The lid over the cart's lift frame is a 4 mm aluminium sheet held by eight M6 screws from above. I need the support under each screw. It stands on the flat top of a 40 mm steel tube with 4.5 mm corner radii, to which it can be fixed for good, and the lid's underside must lie 35 mm above that face.

The lid comes off for service, so the screw will be undone many times. Normally it bears only the lid. If a rack is set down beside its rails, though, 5.9 kN could come on one support. 1,600 a year, painted together with the frame.

A short steel stud, welded upright on the tube, is all this needs. It is sawn from round bar, 35 mm long, so its length alone sets the lid's height.

The diameter is 20 mm. The tube's flat is 31 mm wide between its corner radii, which leaves 5.5 mm on each side for a weld all round. The lid gets a broad seat round its hole as well.

In the top is a blind M6 thread, 12 mm deep. A 12 mm screw through the 4 mm lid engages 8 mm of it, plenty in steel for repeated use. Around the thread about 286 mm² remain, so 5.9 kN would press with 21 MPa. S235 welds readily to the tube and takes the same powder coat.

CAD program (CadQuery, mm):

```python
"""Deck post. z = 0 is its top, on which the lid lies; its foot stands on the tube at z = -35."""

import cadquery as cq

PITCH = {3: 0.5, 4: 0.7, 5: 0.8, 6: 1, 8: 1.25, 10: 1.5, 12: 1.75}
DEPTH = {"seat": 17, "keeper": 13, "puller": 12, "guard": 10, "guide": 16, "deck": 12, "rail": 20, "tab": 16, "arm": 20, "contact": 13, "spacer": 12}  # blind threads
DECK_POST_D = 20
BEARER = 35


def tapped(d, depth):
    """A blind thread, drilled three pitches deeper; it runs down from the origin."""
    thread = cq.Workplane("XY").circle(d / 2).extrude(-depth)
    drill = cq.Workplane("XY").circle((d - PITCH[d]) / 2).extrude(-(depth + 3 * PITCH[d]))
    return thread.union(drill)


result = (
    cq.Workplane("XY")
    .circle(DECK_POST_D / 2)
    .extrude(-BEARER)
    .cut(tapped(6, DEPTH["deck"]))
)
```
